Inside a rescue lifebuoy's bow, this part is both the lid of the control box and the panel for its connectors. It goes in through a 140 mm round opening and is screwed to four M4 nuts at x ±60, y ±14 mm from its centre. The box hangs below on M3 screws at x ±28, y ±51, with a gasket round an 84 mm square. Inside the box a circuit board hangs from four blind M3 clinch standoffs, 72 x 34 mm apart, centred at y 19. It also carries two SP17 sockets (17 mm), one SP13 socket (13 mm), a satellite receiver with compass on an M10 stud, a 6.35 mm aerial and an M4-fixed diode block that needs cooling. Water may enter the bow. 600 a year.

A compass sits on it, so carbon steel is out. Aluminium 5052 is not magnetic, resists salt and spreads the diode's heat.

It is a flat disc 136 mm across, which passes the 140 mm opening with 2 mm a side. At 2 mm thick it is stiff enough to press the gasket and holds clinch nuts, so the M3 threads need no loose nuts. Their 4.2 mm holes and the four board holes are drilled, since clinching wants a closer hole than the laser leaves.

Every connector lies within the 84 mm square, where its own ring seals it. The four mounting screws and the box's screws lie outside the sealed area. The diode's screw lies inside it and has a ring under its head. The four board standoffs lie inside it too, without a ring: they are blind, so their threads open only inside the box and let no water through, but a clinched joint alone is not sure to be watertight, so each is pressed in with sealant under its head. The SP17 holes are at x ±27, y -17 and the SP13 hole at y -30: 30 mm between centres, so each coupling ring can be turned by hand. Receiver and aerial take the other half. Tumbling rounds the edges, so that no lead is cut.

The part in build123d (millimetres):

```python
"""Deck. The lid of the control box, which hangs under it. Connectors and the diode's screw have sealing rings; the board's blind standoffs are set in sealant."""

from build123d import *

SOCKET_D = 13
PANEL_PLAY = 0.2
M4_CLEAR = 4.5
M3_CLINCH = 4.2
SHEET = 2
FOOT_SCREW = (14, 60)
DECK_D = 136
LEG_SOCKET_D = 17
LEG_SOCKETS = [(-27, -17), (27, -17)]
HATCH_SOCKET_AT = (0, -30)
RECEIVER_AT = (18, 22)
RECEIVER_STUD_D = 10
AERIAL_AT = (-26, 22)
SMA_D = 6.35
DIODE_AT = (-4, 22)
BOX_SCREW = (28, 51)
BOARD_HOLES = (72, 34)
BOARD_Y = 19
UP = (Align.CENTER, Align.CENTER, Align.MIN)


def corners_of(x, y):
    return [(a * x, b * y) for b in (1, -1) for a in (1, -1)]


DECK_SCREWS, BOX_SCREWS = corners_of(*FOOT_SCREW[::-1]), corners_of(*BOX_SCREW)
BOARD_SCREWS = corners_of(BOARD_HOLES[0] / 2, BOARD_HOLES[1] / 2)

with BuildPart() as deck:
    Cylinder(DECK_D / 2, SHEET, align=UP)
    with Locations(*DECK_SCREWS, DIODE_AT):
        Hole(M4_CLEAR / 2)
    with Locations(*BOX_SCREWS, *[(x, y + BOARD_Y) for x, y in BOARD_SCREWS]):
        Hole(M3_CLINCH / 2)
    for places, d in ((LEG_SOCKETS, LEG_SOCKET_D), ([HATCH_SOCKET_AT], SOCKET_D), ([RECEIVER_AT], RECEIVER_STUD_D), ([AERIAL_AT], SMA_D)):
        with Locations(*places):
            Hole((d + PANEL_PLAY) / 2)

result = deck.part
```
